A knee drive's worm turns inside an aluminium tube, 23.97 mm across, that passes down through the knee housing and is held by a shoulder at the top. The tube sticks out 34.5 mm below the housing's end face, and a cap with a 30 mm flange screws into it. We need the piece that lets this cap pull the tube's shoulder tight: it fills the 35 mm between housing and flange. When the drive bends the knee with its peak torque of 60 N m, the worm pushes the tube upward with 1.5 kN. The housing's end is 28 mm deep, centred on the tube. Indoors, in sight; four a year.

Pushed upward, the tube pulls the cap with it, and this sleeve carries the force into the housing. It works purely in compression.

It is a plain ring of 6061-T6, 28 mm outside, 24.1 mm inside and 35 mm long. The outside matches the depth of the housing's end, so the whole wall is backed, and it stays inside the cap's flange. The bore slips over the tube with 0.13 mm of room.

With its edges broken, each end face keeps about 94 mm²: 1,500 / 94 = 16 MPa, far below the yield of 276, so the cap can be tightened hard.

The length matters most. At 35 mm it stands 0.5 mm past the tube's end, so the cap clamps the sleeve and never bottoms on the tube. It is turned and bored from tube, and anodised.

The part in FreeCAD (millimetres):

```python
"""Tube sleeve. Z runs down the worm tube's axis from its top end: the housing's end face lies at z = 117, the cap's flange at z = 152."""

import FreeCAD as App
import Part
from FreeCAD import Vector

LEAD_IN = 0.4

TUBE_SLEEVE = (28, 117, 152), (24.1, 117, 152)


def cylinder(d, z0, z1):
    return Part.makeCylinder(d / 2, z1 - z0, Vector(0, 0, z0))


outside, inside = TUBE_SLEEVE
piece = cylinder(*outside).cut(cylinder(*inside))

# a lead-in on every edge that stands out
rims = [e for e in piece.Edges if isinstance(e.Curve, Part.Circle)]
piece = piece.makeChamfer(LEAD_IN, rims)

result = piece
Part.show(result)
```
